- One-way door on the emptying port of a robot vacuum's dust bin.
- Datum: centre of the port, on the bin's flat, nearly upright rear wall.
- Port: 32 mm wide, 13 mm high.
- A foam seal surrounds it on the same wall, with an opening of 38 × 20 mm. Behind that, about 2 mm from the wall, begins a duct of 37.7 × 17.7 mm, which widens to 40 × 20 mm at its far end and into which the door may swing.
- While the robot cleans, suction in the bin pulls the door shut, by roughly 1 kPa on open floor and up to 4 kPa with the inlet blocked.
- In the dock, stronger suction from the duct must open it fully.
- Dust, hair and crumbs; about one opening a day.
- Quantity: 60,000 a year.

A rubber flap needs no hinge and no spring. I cut it from 1 mm EPDM sheet with a steel-rule die, since it is flat and has no holes.

It is 35 × 17 mm and sits 0.8 mm above the port's centre. That gives it 2.8 mm over the top edge for a line of glue, 1.5 mm of lap at each side and 1.2 mm below. It stays clear of the foam seal, by 0.7 mm at the top and more elsewhere. Where the duct begins, it has 1.4 mm to spare at each side and 1.2 mm below, so it swings freely into the duct. Its top edge reaches higher than the duct's opening, but is glued down and stays about 1 mm short of it.

At 1 kPa the rubber bows by about 1 mm across the 13 mm port, and its edges stay on the wall. With the inlet blocked it sees up to four times that and might be drawn into the port, so that case has to be tested.

The part in CadQuery (millimetres):

```python
"""Emptying flap. The origin is the port's centre on the bin's wall; y points down, z out into the duct."""

import cadquery as cq

BIN_PORT = (32, 13)

# glued along its top edge; swings out into the duct
result = (
    cq.Workplane("XY", origin=(0, -0.8, 0))
    .rect(BIN_PORT[0] + 3, BIN_PORT[1] + 4)
    .extrude(1)
    .edges("|Z")
    .fillet(3)
)
```
